Design the middle cover on the long side of a mobile robot's base. It closes the gap between two end covers and must come off sideways by itself.

Datum: mid-length of the robot, its centre line, and the level of the cover's lower edge.
- The end covers stop at 290 mm each side of mid-length. Their outside, which this part continues, runs through these points (distance from the centre line / height): 530/0, 529/10, 491/80, 478/89, 468/190 mm.
- A fixed top plate has its underside at 190 mm.
- Two steel lugs with M5 threads stand at ±200 mm, 445 mm from the centre line, 4.5 mm below that plate. They end 458 mm from the centre line.
- The chassis wall's outside is 430 mm from the centre line.
- A light strip ends 1 mm below the lower edge.
- No load but knocks; 5 to 35 °C.
- 300 a year.

At 300 a year a shaped skin of this size suits vacuum forming: ABS over a single-sided tool. The given outline already leans about 5° in its upper wall, so the sheet releases from the tool.

The 4 mm wall ends in an inward lip that slides into the 4.5 mm gap between lugs and top plate. The lip stops 432 mm from the centre line, 2 mm clear of the chassis wall. Two screws through plate and lip hold the cover at its top. They aren't enough: the lip has 0.5 mm of play over the 26 mm from its inner end to the ends of the lugs, so on them alone the cover could tip inward by 1.1°. Its lower edge would then sink by 1.9 mm, but the light strip is only 1 mm below, and the cover would come to rest on it. A knock at the lower edge would also pry at the lip with about seven times its force. So two more M5 screws go through 6.6 mm holes in the sloping shoulder, at ±200 mm and 25 mm above the lower edge, into brackets on the chassis wall. Held flat against these, the cover can't tip, and it can sink by no more than the lip's 0.5 mm. With all four screws out, it pulls away sideways.

The chassis wall's designer is asked for the two brackets: 3 mm steel, 24 mm wide, welded to the wall, with M5 clinch nuts. At the screws they reach 86 mm out from the wall, to the shoulder's inside, and lean with it by 28.5° from upright.

The cover is 576 mm long and leaves 2 mm at each end. ABS grows by about 0.8 mm over that length in 15 K. The 6.6 mm holes round M5 screws let it move.

CAD program (CadQuery, mm):

```python
"""Side cover."""

import math
import cadquery as cq

CLEAR = {3: 3.4, 4: 4.5, 5: 5.5, 6: 6.6, 8: 9, 10: 11, 12: 13.5}  # clearance holes, ISO 273 medium
BASE_Y = 530  # half width
COVER_H = 190
COVER_T = 4
RIM_H = 10
SEAM_X = 290
SEAM_GAP = 2
CROWN, FOOT, LIP = 468, 486, 432  # half widths
CREASE = 89
SHOULDER = 80
SHOULDER_IN = 38
SHOULDER_SCREW_Z = 25
WALL_T = 5
OUTER_Y = 425
WALL_Y = OUTER_Y + WALL_T
LUG_HOLE = 15
SIDE_LUG_X = (-480, -200, 200, 480)


def beside(points, d):
    """A polyline moved d to its left."""
    points = [cq.Vector(*p) for p in points]
    left = [cq.Vector(a.y - b.y, b.x - a.x).normalized() for a, b in zip(points, points[1:])]
    moved = [p + (m + n) * (d / (1 + m.dot(n))) for p, m, n in zip(points, left[:1] + left, left + left[-1:])]
    return [(p.x, p.y) for p in moved]


# the cover's wall: rim, shoulder, crease, drafted wall and lip
outer = [
    (BASE_Y, 0),
    (BASE_Y - 1, RIM_H),
    (BASE_Y - 1 - SHOULDER_IN, SHOULDER),
    (CROWN + (FOOT - CROWN) * (1 - CREASE / COVER_H), CREASE),
    (CROWN, COVER_H),
    (LIP, COVER_H),
]
inner = beside(outer, COVER_T)
inner[0] = (inner[0][0], 0)

SHOULDER_LEAN = math.atan(SHOULDER_IN / (SHOULDER - RIM_H))
SHOULDER_SCREW_Y = BASE_Y - 1 - (SHOULDER_SCREW_Z - RIM_H) * math.tan(SHOULDER_LEAN)
SHOULDER_PLANE = cq.Plane(
    origin=(0, SHOULDER_SCREW_Y, SHOULDER_SCREW_Z),
    xDir=(1, 0, 0),
    normal=(0, math.cos(SHOULDER_LEAN), math.sin(SHOULDER_LEAN)),
)  # on the shoulder's outside

cover = cq.Workplane("YZ").polyline(outer + inner[::-1]).close().extrude(SEAM_X - SEAM_GAP, both=True)

# the bends, outside and inside
t = COVER_T
for line, radii in ((outer, (12, 10, 6, 10)), (inner, (12 - t, 10 - t, 6 + t, 10 - t))):
    for (y, z), r in zip(line[1:], radii):
        cover = cover.edges(cq.selectors.NearestToPointSelector((0, y, z))).fillet(r)

screw_x = [x for x in SIDE_LUG_X if abs(x) < SEAM_X]
lip_holes = (
    cq.Workplane("XY", origin=(0, 0, COVER_H))
    .pushPoints([(x, WALL_Y + LUG_HOLE) for x in screw_x])
    .circle(CLEAR[6] / 2)
    .extrude(-COVER_T)
)
shoulder_holes = (
    cq.Workplane(SHOULDER_PLANE)
    .workplane(offset=COVER_T)
    .pushPoints([(x, 0) for x in screw_x])
    .circle(CLEAR[6] / 2)
    .extrude(-3 * COVER_T)
)  # these screws hold the lower edge

result = cover.cut(lip_holes).cut(shoulder_holes)
```
